If a field robot overturns, its two batteries, 35 kg together, must stay in their bay. Something has to lie across their tops and be drawn down by two M6 rods, which stand 292 mm apart and midway along the batteries. Side by side the batteries are 276 mm wide. Their carrying straps begin 45 mm from the line between the rods, on both sides, and the terminals lie farther out. The piece is put in from above through a hatchway 308 mm wide. The bay sees no rain, but it breathes damp outdoor air. Twenty are needed a year.

Upside down, the batteries press with 35 × 9.81 = 343 N, or about 172 N at each rod. The worst bending is in the middle, between the batteries: 172 N × (146 − 69) mm = 13 N m. A flat bar of 30 × 5 mm has a section modulus of 125 mm³, so it sees about 106 MPa, under half the yield of S235.

That holds only for a robot at rest. An overturn ends in a blow, and a bar 5 mm thick yields at 2.2 times the batteries' weight. A fall of, say, 0.5 m that the ground stops within 100 mm presses with 6 times their weight, or about 640 MPa in that bar: it would bend and let the batteries rise. So the bar is 10 mm thick. Its section modulus is 500 mm³, and the same blow gives about 160 MPa, under the yield of 235 MPa. The nuts sit 5 mm higher for it, so the rods' designer is asked for rods of 225 mm instead of 220 mm.

The 30 mm width spreads the force on the plastic cases and leaves 30 mm to the straps on each side. At 306 mm long it passes the hatchway with 1 mm at each end, and still has steel outside the rod holes. These are 6.6 mm, so the bar drops over both rods without a fight.

It is laser-cut with rounded corners, and zinc-plated against rust.

CAD program (build123d, mm):

```python
"""Battery clamp."""

from build123d import *

SIDES = (-1, 1)
clamp_t = 10  # at 5 it would bend in the blow that ends an overturn
clear_of = {3: 3.4, 4: 4.5, 5: 5.5, 6: 6.6, 8: 9, 10: 11, 12: 13}
opening = (154, 36, 436)
rod_x = 146
CUT = Mode.SUBTRACT


def holes(points, d):
    """Round holes in the sketch under way."""
    with Locations(*points):
        Circle(d / 2, mode=CUT)


with BuildPart() as p:
    with BuildSketch():
        RectangleRounded(2 * opening[0] - 2, 30, 4)
        holes([(s * rod_x, 0) for s in SIDES], clear_of[6])
    extrude(amount=clamp_t)

result = p.part
```
